- Purpose: the pivot on which a folding propeller blade hangs, 24 mm from the rotor axis.
- Datum: the upper face of the blade holder.
- Holder: 3.8 mm thick, with a 6 mm bore. Round the bore its top is sunk 0.9 mm for a rubber ring.
- Blade: root 4.4 mm thick with a 6.25 mm hole. It needs a clear gap of 4.7 mm above the datum.
- Cap: lies above that gap, 2.66 mm thick, with a reamed 4.5 mm hole. An M3 x 8 screw from above holds it down.
- Under the holder the motor leaves 1.5 mm.
- Load: 930 N sideways from the blade at full speed, shared by holder and cap.
- Outdoors; 1,600 a year.

The blade's pull must reach both holder and cap without loading the screw's thread. A stepped bush does this. It is turned from 303 stainless bar, which cuts freely and resists rust.

The body is 6.03 mm, a press fit in the 6 mm bore. It ends in a shoulder 4.7 mm above the holder. The screw clamps the cap on that shoulder, so tightening it can't pinch the blade.

A spigot of 4.47 mm enters the cap's reamed hole. It is 2 mm long, 0.66 mm less than the cap's thickness, so the screw head bears on the cap and not on the spigot. With an M3 thread through it, the spigot keeps 8.6 mm². Half the pull gives 465 / 8.6 = 54 MPa in shear.

A head of 7.5 mm below the holder stops the screw from drawing the bush upward. It is 1 mm thick and clears the motor.

The model, in build123d:

```python
"""Blade bush. The blade's pivot, pressed into the holder from below. The screw clamps the cap on its shoulder, and takes none of the pull."""

from build123d import *

HOLDER_T = 3.8
BLADE_ROOT_T = 4.4
BUSH_D, BUSH_TIGHT, BUSH_HEAD, BUSH_SPIGOT, BUSH_PLAY = 6, 0.03, (7.5, 1), (4.5, 2), 0.03
BLADE_PLAY = 0.3  # room for a thick or damp root between holder and cap; the O-ring takes it up
BLADE_GAP = BLADE_ROOT_T + BLADE_PLAY


def revolved(points):
    """The half section (radius, z) of a turned piece."""
    with BuildSketch(Plane.XZ, mode=Mode.PRIVATE) as section:
        with BuildLine():
            Polyline(*points, close=True)
        make_face()
    return section.sketch


BUSH_TOP = BLADE_GAP + BUSH_SPIGOT[1]
BUSH_OUTLINE = [((BUSH_SPIGOT[0] - BUSH_PLAY) / 2 - 0.3, BUSH_TOP), ((BUSH_SPIGOT[0] - BUSH_PLAY) / 2, BUSH_TOP - 0.3), ((BUSH_SPIGOT[0] - BUSH_PLAY) / 2, BLADE_GAP),
                ((BUSH_D + BUSH_TIGHT) / 2 - 0.2, BLADE_GAP), ((BUSH_D + BUSH_TIGHT) / 2, BLADE_GAP - 0.2), ((BUSH_D + BUSH_TIGHT) / 2, -HOLDER_T),
                (BUSH_HEAD[0] / 2, -HOLDER_T), (BUSH_HEAD[0] / 2, -HOLDER_T - BUSH_HEAD[1])]

with BuildPart() as bush:
    revolve(revolved([(1.5, BUSH_TOP), *BUSH_OUTLINE, (1.5, -HOLDER_T - BUSH_HEAD[1])]), Axis.Z)  # tapped M3

result = bush.part
```
